One brake pedal pulls two cables, one to each rear drum. The cables stretch and wear differently, yet both must pull alike. A small cross-piece on the pedal's arm shares the force.

- The pedal arm is 8 mm thick. A slot through it, 14.6 long and 12.6 high, is crossed by an upright 5 mm pin, pressed into the arm.
- The cables run 30 mm apart, one each side of the arm, and end in M6 studs with lock nuts.
- Cheek plates stand 50 mm apart around it; it goes in through a 16 x 16 mm window in one of them.
- It should swing up to 15 degrees either way.
- A panic stop, 500 N at the foot, makes 1,800 N here.
- Under the floor, in road spray.
- Needed: 2,000 a year.

A plain beam, hung in its middle, gives each cable half the pull, 900 N, while it stands level. Swung, it doesn't: the studs are clamped square to the bar and the cables bend only 18 mm behind the pin, so at 5 degrees their levers are 13.4 and 16.5 mm. One cable then pulls over a fifth harder than the other, and at 15 degrees about twice as hard or more. So the bar must be set level with the cables' adjusters when the brakes are first set, and again as the cables stretch.

The slot and the window both suit a square bar, so I take 12 mm square S355, sawn to 46 mm. It has 0.3 mm of play above and below in the slot. Swung 15 degrees, it reaches 23.8 mm from the middle, inside the cheeks' 25. At that angle it touches the slot's edges, which limits the swing if a cable breaks.

The pin's hole is 5.1 mm, so the bar turns freely. The stud holes are 6.6 mm, 15 mm each side, drilled square to the pin's.

The bar is weakest at the pin. There 900 N x 15 mm = 13.5 Nm acts on about 266 mm³, or 51 MPa. Aluminium would bear that too, but the swinging pin and the nuts would wear it. Sawing and one drilling jig make the part; tumbling takes off the burrs, and zinc plating keeps spray from seizing it.

The part in CadQuery (millimetres):

```python
"""Equalizer."""

import cadquery as cq

CABLE_Y = 15
EQUALIZER = 12
SIDES = (-1, 1)  # right, left

result = (
    cq.Workplane("XY")
    .box(EQUALIZER, 2 * (CABLE_Y + 8), EQUALIZER)
    .cut(cq.Workplane("XY").circle(5.1 / 2).extrude(EQUALIZER, both=True))
    .cut(
        cq.Workplane("YZ")
        .pushPoints([(s * CABLE_Y, 0) for s in SIDES])
        .circle(6.6 / 2)
        .extrude(EQUALIZER, both=True)
    )
)
```
